Needed: the first driving gear of a curtain motor's gearbox, fixed on the motor's shaft. Heights count from the motor's front face.

- Shaft: 2.3 mm, plain and round, ending at 9.4 mm. A collar 10 mm across stands 2 mm high at its foot.
- Driven wheel: acetal, 38 teeth, module 0.4, pressure angle 20 degrees, profile shift -0.3. Its axis is 10.2 mm away and its teeth lie between heights 5.6 and 9.1 mm.
- The reduction is 2.92:1.
- Another gear turns above, from height 10.3 mm up. Its axis is 7.85 mm away and its tip radius 5.44 mm.
- Torque 0.024 N m at 6,300 rpm, 0.029 N m at most; greased, and quiet.
- Quantity: 50,000 a year.

A 2.92:1 reduction from 38 teeth gives 13, and 0.4 x (13 + 38) / 2 = 10.2 mm matches the centres. Unshifted, 13 teeth at 20 degrees would be undercut. A profile shift of +0.3 cures that and balances the wheel's -0.3. Each tooth is thinned by 0.05 mm for backlash.

The teeth are 4.2 mm long, from height 5.2 to 9.4 mm, so they overhang the wheel at both faces and still pass 0.9 mm under the gear above. At 0.029 N m the tooth force is 0.029 / 0.0026 = 11 N, or about 27 MPa at the root, which is light for brass.

Free-cutting brass turns and hobs cleanly and runs well against acetal. The blank is turned and reamed in one chucking, then hobbed on its bore so that the teeth run true. The bore is 2.28 mm, a 0.02 mm press on the shaft, with a chamfer at the end that goes on first.

CAD program (CadQuery, mm):

```python
"""Pinion; z counts from its lower end, which sits 5.2 mm above the motor's front face."""

import math
import cadquery as cq

MOTOR_SHAFT = 2.3
STAGES = [(0.4, 13, 38), (0.5, 12, 39), (0.8, 11, 23), (0.8, 11, 35)]  # module, pinion, wheel, from the motor on
SHIFT, BACKLASH = 0.3, 0.05  # pinions +, wheels -; each tooth is thinned by the backlash
PINION_H = 4.2
PINION_BORE = MOTOR_SHAFT - 0.02
LEAD_IN = 0.3


def polar(radius, angle):
    return radius * math.cos(math.radians(angle)), radius * math.sin(math.radians(angle))


def tip_radius(module, teeth, shift):
    return module * (teeth / 2 + 1 + shift)


def gear(module, teeth, shift, pressure=20, thin=BACKLASH):
    """Involute teeth, one of them on +x."""
    angle = math.radians(pressure)
    pitch = module * teeth / 2
    base, tip, root = pitch * math.cos(angle), tip_radius(module, teeth, shift), pitch - (1.25 - shift) * module
    thick = module * (math.pi / 2 + 2 * shift * math.tan(angle)) - thin

    def half(radius):
        roll = math.acos(base / max(radius, base))
        return math.degrees(thick / (2 * pitch) + math.tan(angle) - angle - math.tan(roll) + roll)

    flank = [base, (base + tip) / 2, tip]
    step = 360 / teeth
    outline = cq.Workplane("XY").moveTo(*polar(root, half(root) - step))
    for k in range(teeth):
        mid = k * step
        rise, fall = [polar(r, mid - half(r)) for r in flank], [polar(r, mid + half(r)) for r in flank[::-1]]
        outline = (
            outline.lineTo(*polar(root, mid - half(root)))
            .lineTo(*rise[0])
            .threePointArc(rise[1], rise[2])
            .lineTo(*fall[0])
            .threePointArc(fall[1], fall[2])
            .lineTo(*polar(root, mid + half(root)))
        )
    return outline.close()


module, teeth, _ = STAGES[0]

# The bore has a chamfered mouth at the lower end
pinion = (
    gear(module, teeth, SHIFT)
    .extrude(PINION_H)
    .faces("<Z")
    .workplane(origin=(0, 0, 0))
    .cskHole(PINION_BORE, PINION_BORE + 2 * LEAD_IN, 90)
)

result = pinion
```
